- Serves as a fixed pivot or guide pin for the small interlock levers inside a switch box. Five go in each box, so 10,000 a year.
- Datum: the inner face of the box's 1.5 mm steel wall, which has a 4.1 mm hole for each.
- On the pin sit one lever, 3 mm thick, and one spacer ring, 3 mm thick with a 6.2 mm bore. Their order varies.
- Levers have 6.2 mm holes, or slots up to 6.3 mm wide. They turn by up to 17° or slide 10 mm, and must stay free once the pin is fixed.
- Worst load: 280 N along the wall on one lever, 4.5 mm from the wall. That lever's foot takes the force 23.5 mm from the wall, so it also tilts.
- Indoors. The pin is never taken out.

All five places have the same stack, 3 + 3 mm, so one rivet serves them all. It has only round steps and 10,000 are needed a year, which suits cold heading. C10C upsets without cracking, both in the header and when the tail is set. Zinc plating protects it.

The shoulder is 6 mm across and 6.5 long. It seats on the wall, so setting the tail can't squeeze the lever: 0.5 mm of end play always remains. The head is 11 mm across, well over the widest slot, and 2 mm thick.

The tail is 4 mm across. Before setting it stands 3.4 mm out of the wall, which is the metal needed for a closing head 6 mm across and 1.5 high.

Under 280 N the tail shears at 280 / 12.6 = 22 MPa, which is little. The tilting of the loaded lever is harder on it, and whether the rivet then holds in a 1.5 mm wall is to be tested.

The part in FreeCAD (millimetres):

```python
"""Shoulder rivet."""

import FreeCAD as App
import Part
from FreeCAD import Vector

SHEET = 1.5
PLATE = 3  # steel of the mechanism
WALL_WASHER = 3
PIN_D = 6
RIVET_HEAD = (11, 2)
RIVET_TAIL = 4
WALL_SHOULDER = WALL_WASHER + PLATE + 0.5


def turned(*steps):
    """Cylinders in a row along z: diameter, from, to."""
    cylinders = [Part.makeCylinder(d / 2, z1 - z0, Vector(0, 0, z0)) for d, z0, z1 in steps]
    return cylinders[0].multiFuse(cylinders[1:]).removeSplitter()


is_set = True
shoulder = WALL_SHOULDER
grip = SHEET

tail = [(RIVET_TAIL, -grip, 0), (1.5 * RIVET_TAIL, -grip - 1.5, -grip)] if is_set else [(RIVET_TAIL, -grip - 1.5 * 1.5 ** 2, 0)]

result = turned(*tail, (PIN_D, 0, shoulder), (RIVET_HEAD[0], shoulder, shoulder + RIVET_HEAD[1]))
Part.show(result)
```
